A delivery robot's base is closed on top by a deck that is also the floor of its lidar slot. Coordinates are from the robot's centre, y rearward.

Six pillars end under it at (±206, ±100) and (±72, −153), and the cabinet stands on M6 spacers directly above them. Two suspension springs push up at (±135, 50) with up to 122 N each, round guides held by M6 screws. At full travel the arms strike these guides as well. With the loaded robot's 68 kg on its two drive wheels, the 333 N under each wheel, 100 mm from the arm's pivot, becomes about 220 N at the guide, 150 mm from it, spring included. The moulded covers below are screwed on with M4 at (±100, −220), (±205, −135), (±70, 250) and (±190, 208), and the distance between two of these screws may be 0.7 mm out. Their top edge follows a plan 452 mm wide, 243 mm forward and 271 mm back. A lidar head of 62 mm rises at (0, −176), and its bracket needs M4 threads at (±53, −198) and (±53, −154). A baffle needs M4 threads at (±150, −123). Two 20 mm grommets sit at (±18, 200). Stray reflections must stay low. We build 3,000 a year.

The cabinet's weight passes straight from spacer to pillar, so the deck mainly ties the pillar heads together and takes the springs and the arms' stops. Aluminium sheet of 3 mm does this at about 1.7 kg. A load of 220 N, 71 mm inboard of the side pillars, bends a strip 150 mm wide to about 70 MPa, and 5052-H32 sheet yields at about 160 MPa or more. Steel of that thickness would weigh almost three times as much, well above the floor.

It stays flat, so laser cutting alone forms it, and every hole comes from one set-up. Its outline lies about 4 mm inside the covers' top edge, which sets the cut edge back from the outside and leaves room for their scatter. The cover holes are 4.8 mm rather than the usual 4.5 mm for M4, which gives 0.8 mm between two screws against the 0.7 mm expected.

The lidar passes through a 65 mm hole with 1.5 mm all round. Pressed nuts give the threads for bracket and baffle, as 3 mm of aluminium is thin for M4 threads that are undone in service. The sheet is powder-coated black, because the lidar scans just above it.

CAD program (OpenSCAD, mm):

```openscad
// Base deck.

$fn = 96;

PLATE = 3.04;
CLEAR_M6 = 6.6;  // ISO 273, medium
CLINCH_M4 = 5.4;  // hole
HALF_W = 228;
HALF_D = 273;
CORNER_R = 110;
END_R = 1100;
SIDE_R = 4000;
SHOULDER_SETBACK = 28;
SLOT_TO = -110;
PILLARS = four(206, 100);
FRONT_PILLARS = pair(72, -153);
COVER_SCREWS_FRONT = concat(pair(100, -220), pair(205, -135));
COVER_SCREWS_REAR = concat(pair(70, 250), pair(190, 208));
COVER_CLEAR = 4.8;  // ISO 273, coarse: room for the covers' shrinkage
ARM_X = 135;
SPRING_Y = 50;
LIDAR_HEAD = 62;
LIDAR_Y = -176;
BAFFLE_FEET = pair(150, SLOT_TO - 13);
BASE_DECK_INSET = 6;
TRUNK = pair(18, 200);
GROMMET_HOLE = 20;
LIDAR_NUTS = four(53, 22, [0, LIDAR_Y]);
ARC_STEPS = 48;

function pair(x, y) = [[x, y], [-x, y]];

function four(x, y, about = [0, 0]) =
    [for (p = concat(pair(x, -y), pair(x, y))) about + p];

// Points of an arc, without its last one.
function arc(centre, r, from, to) =
    [for (i = [0 : ARC_STEPS - 1])
        let (t = from + (to - from) * i / ARC_STEPS)
        centre + r * [cos(t), sin(t)]];

// A quarter of the outline: half a side, a corner and half an end, all tangent.
function quarter(half_w, depth, corner_r, inset) =
    let (
        side = [half_w - SIDE_R, 0],
        end = [0, depth - END_R],
        a = SIDE_R - corner_r,
        b = END_R - corner_r,
        way = end - side,
        span = norm(way),
        turn = acos((a * a + span * span - b * b) / (2 * a * span)),
        u = atan2(way.y, way.x) + turn,
        centre = side + a * [cos(u), sin(u)],
        v = atan2(centre.y - end.y, centre.x - end.x)
    )
    concat(
        [[0, 0]],
        arc(side, SIDE_R - inset, 0, u),
        arc(centre, corner_r - inset, u, v),
        arc(end, END_R - inset, v, 90),
        [[0, depth - inset]]
    );

// Eight tangent arcs: two ends, two sides and four corners.
module plan(inset, setback = 0) {
    hull()
        for (m = [0, 1])
            mirror([m, 0]) {
                polygon(quarter(HALF_W, HALF_D, CORNER_R, inset));
                mirror([0, 1])
                    polygon(quarter(HALF_W, HALF_D - setback, CORNER_R, inset));
            }
}

module holes(points, d) {
    for (p = points)
        translate(p)
            circle(d = d);
}

linear_extrude(PLATE)
    difference() {
        plan(BASE_DECK_INSET, SHOULDER_SETBACK);
        holes(concat(PILLARS, FRONT_PILLARS, pair(ARM_X, SPRING_Y)), CLEAR_M6);
        holes(concat(COVER_SCREWS_FRONT, COVER_SCREWS_REAR), COVER_CLEAR);
        holes([[0, LIDAR_Y]], LIDAR_HEAD + 3);
        holes(TRUNK, GROMMET_HOLE);
        holes(concat(BAFFLE_FEET, LIDAR_NUTS), CLINCH_M4);
    }
```
